- Closes the rear of a hip or waist drive in a running robot, carries its driver board and takes the board's heat. 90 a year.
- Angles count from the plug, anticlockwise seen from the output.
- Housing: 82 mm outside, 70.05 mm bore. Eight M3 screws on a 76 mm circle, from 22.5° in steps of 45°. Two 4 mm dowels on the same circle, at 90° and 270°, pass on into the frame behind.
- Board: ring 18 x 68 mm, 1.6 mm thick, held by M2 x 5 screws on 39 mm (90°, 270°) and 62 mm (25°, 151°, 211°, 335°). A 0.5 mm thermal pad under it wants a fifth of squeeze.
- Live sockets stand 2.4 mm proud of the board on a 59 mm circle: 3 mm across at 120°, 180° and 240°, 3.4 mm long at 80°.
- Plug: 18 x 10 mm, centred 27 mm off the axis.
- Cables leave by the middle, in a rubber bush for an 18 mm hole.
- Length is scarce.

The cover is a heat path first, so it is aluminium and lies flat under the whole board. 7075 conducts about a fifth less than 6061, 130 against 167 W/m K, but its threads hold the small M2 screws better. It is turned from bar: an 82 mm disc, 2 mm thick, with a 70 mm pilot that centres it in the housing.

The pad sets the next size. Milling the pilot's face down by 0.4 mm leaves six standoffs of 4.5 mm. The board is screwed hard onto them, so the 0.5 mm pad is always squeezed to 0.4 mm, however tight the screws are. At each standoff the metal is 3.4 mm thick, just what an M2 x 5 has left after the board.

Round windows of 7 mm keep 2 mm of air round each live phase socket. Behind, the metal frame closes the windows 1 mm from the sockets' ends, which is still enough for 48 V. The plug's window has 0.7 mm of play along its sides. Its corners are milled to a radius of 1.5 mm, which leaves 0.37 mm at the plug's square ones. A radius of 2.2 mm would leave only 0.08 mm there, and the board can shift 0.1 mm on its screws. The dowel holes are 4.03 mm, a close slip, since the dowels are already tight in the housing. The 18 mm mouth flares to 22 mm at the back, so the bush can spread where the cables bend.

CAD program (FreeCAD, mm):

```python
"""Yaw drive cover. It carries the board, and the two pull off the stator's pins together. The motor's sockets stand in the round windows.
The drive's axis is z, with the output at z = 0, the cover's back at z = -63 and the plug toward +y. PHASES and THERMISTOR count from +x, so they read 90 degrees more than angles from the plug."""

import math
import FreeCAD as App
import Part
from FreeCAD import Vector

CLEAR = {2: 2.2, 2.5: 2.9, 3: 3.4, 4: 4.5, 5: 5.5}
LEAD_IN = 0.4
COVER = 2
COVER_PILOT = 1
STANDOFF_D, STANDOFF = 4.5, 0.4  # the board is screwed hard onto these, and squeezes the pad by a fifth
PLUG_FOOT = COVER + COVER_PILOT + STANDOFF
SNUG = 0.03
TWO = (90, 270)
EIGHT = tuple(22.5 + 45 * k for k in range(8))
PHASES, THERMISTOR = (210, 270, 330), 170

cover_screw = 3
dowel = (4, 12)  # diameter, length
mouth = 18  # the cover's bore

deep, wide = 10, 18  # the plug

screw_circles = ((39, TWO), (62, (25, 151, 211, 335)))  # each with its angles: by the encoders, beside the plug, between the half bridges
plug_r = 27
leads = (59, 3, 7, 2)  # of the motor: circle, socket in the board, window in the cover, pin

d = 82
back = -63
rear_angles = EIGHT
motor_d = 70
board_z = back + PLUG_FOOT
rear_circle = (d + motor_d) / 2


def around(d, angles, clock=0):
    return [(d / 2 * math.cos(math.radians(a + clock)), d / 2 * math.sin(math.radians(a + clock))) for a in angles]


def discs(d, spots, a, b):
    """Cylinders along z from a to b."""
    return [Part.makeCylinder(d / 2, b - a, Vector(x, y, a)) for x, y in spots]


def on_circle(d, angles):
    """Spots on a drive's bolt circle, counted from its plug."""
    return around(d, angles, clock=90)


def cover_profile():
    """As turned: the inner face is then milled down round the standoffs."""
    c, rim = LEAD_IN + STANDOFF, back + COVER
    outside = [(motor_d - 2 * c, board_z), (motor_d, board_z - c), (motor_d, rim), (d, rim), (d, back)]
    inside = [(mouth, board_z), (mouth, rim), (mouth + 2 * COVER, back)]
    return outside, inside


def plug_window(play=0.7):
    window = Part.makeBox(wide + 2 * play, deep + 2 * play, board_z - back,
                          Vector(-wide / 2 - play, plug_r - deep / 2 - play, back))
    upright = [e for e in window.Edges if e.BoundBox.ZLength > 1]
    return window.makeFillet(1.5, upright)  # a wider radius would crowd the plug's square corners


def cover_blank():
    outside, inside = cover_profile()
    points = [Vector(w / 2, 0, z) for w, z in outside + inside[::-1]]
    face = Part.Face(Part.makePolygon(points + points[:1]))
    return face.revolve(Vector(0, 0, 0), Vector(0, 0, 1), 360)


screws = [at for circle in screw_circles for at in on_circle(*circle)]
windows = around(leads[0], (*PHASES, THERMISTOR))

milled = Part.makeCylinder(d / 2, STANDOFF, Vector(0, 0, board_z - STANDOFF))
milled = milled.cut(discs(STANDOFF_D, screws, board_z - STANDOFF, board_z))
part = cover_blank().cut(milled)

holes = discs(CLEAR[cover_screw], on_circle(rear_circle, rear_angles), back, board_z)
holes += discs(2, screws, back, board_z)
holes += discs(leads[2], windows, back, board_z)
holes.append(plug_window())
holes += discs(dowel[0] + SNUG, on_circle(rear_circle, TWO), back, board_z)  # snug in cover and link

result = part.cut(holes).removeSplitter()
Part.show(result)
```
